A shutter in a vacuum coater swings 45° on an upright stainless shaft of 9.95 mm, and this part guides that shaft through a 26 mm hole in the 28 mm baseplate and keeps the chamber tight at 1e-6 mbar. Measured down from the baseplate's top, the shaft has O-rings at 34 and 42 mm, 10.6 mm across when free and made for a 10 mm bore; a 30 x 3 mm O-ring seals on the baseplate's top, and below it a 2.5 mm motor bracket with a 24.5 mm hole is held by a thin M24 x 1.5 nut. The blade's middle is 185 mm to one side and tilts the shaft with about 0.5 N m, while air pushes the shaft's collar up against the part's lower end with 8 N; 30 a year.

One turned piece serves as bearing, seal housing and bolt. CuAl10 bronze runs on the stainless shaft and, unlike brass, has no zinc to give off in the vacuum.

The 10 mm bore is reamed through the full 58 mm, and the 56 mm above its mouth guide the shaft. With 0.05 mm of play, the blade's middle can drop only about 0.05/56 × 185 = 0.17 mm. The part reaches 48 mm below the baseplate's top, so both shaft seals lie inside, and a mouth leads their 10.6 mm rings in. O-rings need a slope of 15 to 20° to the axis; the edge of a plain 45° chamfer can nick them. So the mouth is a cone of 20° to the axis, 2 mm long and 11.5 mm wide at the end, with its inner edge polished round.

Under the 42 mm head a 30 mm land, 2.25 mm high, meets the baseplate metal to metal and squeezes the 3 mm O-ring by 25%.

The 25.4 mm shank centres the part in its hole but ends 23 mm down, inside the plate. From there the M24 thread passes the bracket's hole. Two flats, 36 mm apart, let a spanner hold the head while the nut is tightened. They start above a full round rim, which covers the O-ring.

The part in FreeCAD (millimetres):

```python
"""Shutter bearing."""

import FreeCAD as App
import Part
from FreeCAD import Vector

BOTH = (-1, 1)
FINE = 1.5  # pitch of the M24 thread
LEAD_HEAD_D = 42
LEAD_BOLT_D = 25.4
LEAD_M = 24
LEAD_L = 48
LEAD_PLAIN = 23
LEAD_SEAL = (30, 3)
LEAD_FLATS = 36
LEAD_RIM = 4
SHUTTER_SHAFT = 10
LEAD_IN_L = 2
LEAD_IN_SLOPE = 0.364  # tangent of 20 degrees to the axis; O-rings need 15 to 20
LEAD_HEAD_H = 10


def two_flats(shape, across, zs):
    for j in BOTH:
        y = across / 2 if j > 0 else -across
        shape = shape.cut(Part.makeBox(2 * across, across / 2, zs[1] - zs[0], Vector(-across, y, zs[0])))
    return shape


def relief_size(m, pitch):
    return round(m - 1.5 * pitch, 1)


def turn(profile):
    """Revolves (r, z) points about the z axis."""
    points = [Vector(0, r, z) for r, z in profile]
    face = Part.Face(Part.makePolygon(points + points[:1]))
    return face.revolve(Vector(0, 0, 0), Vector(0, 0, 1), 360)


def seal_step(seal):
    """The metal stop in a downward face at z = 0, round which an O-ring lies, squeezed by 25%."""
    bore, cord = seal
    return [(bore / 2, 0), (bore / 2, 0.75 * cord)]


def lead_bolt(head, bore):
    """Baseplate bolt for a 26 hole: head and O-ring in the vacuum, M24 x 1.5 below. It is bored through."""
    r, shank, screw, step = LEAD_HEAD_D / 2, LEAD_BOLT_D / 2, LEAD_M / 2, seal_step(LEAD_SEAL)
    groove, run_out = relief_size(LEAD_M, FINE) / 2, -LEAD_PLAIN - 2 * FINE
    bolt = turn([
        (bore / 2 + LEAD_IN_L * LEAD_IN_SLOPE, -LEAD_L), (screw - 1.2, -LEAD_L), (screw, 1.2 - LEAD_L),
        (screw, run_out), (groove, run_out), (groove, -LEAD_PLAIN),  # DIN 76 groove for a thread to run out in
        (shank, -LEAD_PLAIN), (shank, 0), *step, (r, step[1][1]),
        (r, head - 0.5), (r - 0.5, head), (bore / 2, head),
        (bore / 2, LEAD_IN_L - LEAD_L),  # lead-in for the O-rings; this edge is polished round after reaming
    ])
    return two_flats(bolt, LEAD_FLATS, (LEAD_RIM, head))


result = lead_bolt(LEAD_HEAD_H, SHUTTER_SHAFT)
Part.show(result)
```
